Right side panel, as seen from the front, of an indoor table robot; one a year. It closes the body, carries trim and takes knocks.

F is mm forward of the body's rear face, H is mm above the table. The outer face is 88 from the centreline up to F179, then leans in 6°.

- M3 screws into frame bars: F7 and F147 (H43, H116), F167 (H134), F252 (H43).
- Wheel hubs, 14 across corners: F94 and F214, H40; leave 5 clear.
- Trim tabs 12 x 3: flat at F37 and F103, H88.5; upright at F80.5 and F127.5, H105.
- Floor plate, top at H23: juts out behind F23 and ahead of F253.
- Deck top: H140.
- A 2 mm nose sheet covers the edge from F157 to F279, curving at outside radius 106 about F173, H34.

The panel is flat apart from one 6° bend, so I cut it from 3 mm ABS on the router, with a 2 mm cutter, and bend it hot over a former, with a 30 mm inside radius. A laser would melt the edges and give off hydrogen cyanide. The cutter leaves the inside corners of the slots, the notches and the step behind the nose sheet round, so they are filed square. ABS takes knocks and can be glued to the trim.

The top edge runs level with the deck, then drops under the nose sheet. Its curve has a radius of 103.8 mm, which leaves 0.2 mm below the sheet. The bottom edge is 20 mm above the table. Notches at both ends rise to 23.2 mm, so the floor plate can pass out beneath with 0.2 mm to spare.

The hub holes are 26 mm, which leaves 6 mm round the rear hub's corners, and about 5.5 mm at the front hub, where the panel leans. Tab slots are 12.2 x 3.2 mm: the trim slips in and is held straight while the glue sets. Screw holes are 3.4 mm.

The model, in CadQuery:

```python
"""Right side. X runs out from the centreline and Z up from the table (Z = H); Y runs backward, with Y = 79 - F."""

from math import cos, radians, sin, tan
import cadquery as cq

PLATE = 3  # acrylic and ABS sheet
SKIN = 2  # ABS sheet of the nose
ALU = 2  # aluminium sheet
BAR = 8
PLAY = 0.2  # between cut edges, and of a tab in its slot
TAB = 12
M3_CLEAR = 3.4
HALF = 88  # half the shell's width
SKIRT_Z, DECK_Z, DECK_T = 20, 140, 4
FLOOR_Z = 21
FLOOR_TOP, DECK_UNDER = FLOOR_Z + ALU, DECK_Z - DECK_T
TAIL_Y, SEAM_Y, CHIN_Y = 79, -78, -200
NOSE_R = 106
TOE_Y, TOE, TOE_R = -100, 6, 30  # the sides turn in toward the chin
POST_H = DECK_UNDER - FLOOR_TOP
POST_YS = (TAIL_Y - PLATE - BAR / 2, -68)
SIDE_SCREW_HS = (20, POST_H - 20)
STUB_ALONG = 73
NOSE_BAR_Y = SEAM_Y - 10
NOSE_BAR_Z = DECK_Z - SKIN - BAR / 2
MUD_Z = 87
MUD_TAB_YS = (-24, 42)
MUD_TOP = MUD_Z + PLATE
SPIKE_YS = (-50, -3)
SPIKE_TAB_H = 15
TYRE_D = 80
AXLE_Z, AXLE_YS, AXLE_HOLE = TYRE_D / 2, (-15, -135), 26
REAR_WING_Y = 56
FRONT_WING_Y = -174
UP = (0, 0, 1)

WAY = cq.Vector(-sin(radians(TOE)), -cos(radians(TOE)), 0)  # along the turned-in part
OUT = cq.Vector(cos(radians(TOE)), -sin(radians(TOE)), 0)


def toed(along, z):
    """A place on the turned-in part of a side plate, with Z outward."""
    return cq.Plane(origin=cq.Vector(HALF, TOE_Y, z) + WAY * along, xDir=UP, normal=OUT)


def bend(r, angle):
    """A point of the bend, `angle` past its start."""
    x = HALF - PLATE - TOE_R + r * cos(radians(angle))
    y = TOE_Y + (TOE_R + PLATE) * tan(radians(TOE / 2)) - r * sin(radians(angle))
    return x, y


SIDE_SCREWS = [(y, FLOOR_TOP + h) for y in POST_YS for h in SIDE_SCREW_HS] + [(NOSE_BAR_Y, NOSE_BAR_Z)]
STUB_SCREW_Z = FLOOR_TOP + SIDE_SCREW_HS[0]

inner, outer = TOE_R, TOE_R + PLATE
end_x, end_y = bend(outer, TOE)
sheet = (
    cq.Workplane("XY")
    .moveTo(HALF - PLATE, TAIL_Y)
    .lineTo(HALF, TAIL_Y)
    .lineTo(*bend(outer, 0))
    .threePointArc(bend(outer, TOE / 2), bend(outer, TOE))
    .lineTo(end_x + NOSE_R * WAY.x, end_y + NOSE_R * WAY.y)
    .lineTo(end_x + NOSE_R * WAY.x - PLATE * OUT.x, end_y + NOSE_R * WAY.y - PLATE * OUT.y)
    .lineTo(*bend(inner, TOE))
    .threePointArc(bend(inner, TOE / 2), bend(inner, 0))
    .close()
    .extrude(DECK_Z)
)

under = SKIN + PLAY
nose_y, nose_z, nose_r = CHIN_Y + under, DECK_Z - under, NOSE_R - under
wing_z = FLOOR_TOP + PLAY
profile = (
    cq.Workplane("YZ")
    .moveTo(nose_y, wing_z)
    .lineTo(FRONT_WING_Y + 2 * PLAY, wing_z)
    .lineTo(FRONT_WING_Y + 2 * PLAY, SKIRT_Z)
    .lineTo(REAR_WING_Y - PLAY, SKIRT_Z)
    .lineTo(REAR_WING_Y - PLAY, wing_z)
    .lineTo(TAIL_Y, wing_z)
    .lineTo(TAIL_Y, DECK_Z)
    .lineTo(SEAM_Y + PLAY, DECK_Z)
    .lineTo(SEAM_Y + PLAY, nose_z)
    .lineTo(nose_y + nose_r, nose_z)
    .threePointArc(
        (nose_y + nose_r * (1 - cos(radians(45))), nose_z - nose_r * (1 - sin(radians(45)))),
        (nose_y, nose_z - nose_r),
    )
    .close()
    .pushPoints(SIDE_SCREWS)
    .circle(M3_CLEAR / 2)
    .pushPoints([(AXLE_YS[0], AXLE_Z)])
    .circle(AXLE_HOLE / 2)
    .pushPoints([(y, MUD_Z + PLATE / 2) for y in MUD_TAB_YS])
    .rect(TAB + PLAY, PLATE + PLAY)
    .pushPoints([(y + PLATE / 2, MUD_TOP + SPIKE_TAB_H) for y in SPIKE_YS])
    .rect(PLATE + PLAY, TAB + PLAY)
    .extrude(HALF + 1)
)

plate = sheet.intersect(profile)
for along, z, d in ((TOE_Y - AXLE_YS[1], AXLE_Z, AXLE_HOLE), (STUB_ALONG, STUB_SCREW_Z, M3_CLEAR)):
    plate = plate.cut(cq.Workplane(toed(along, z)).circle(d / 2).extrude(2 * PLATE, both=True))

result = plate
```
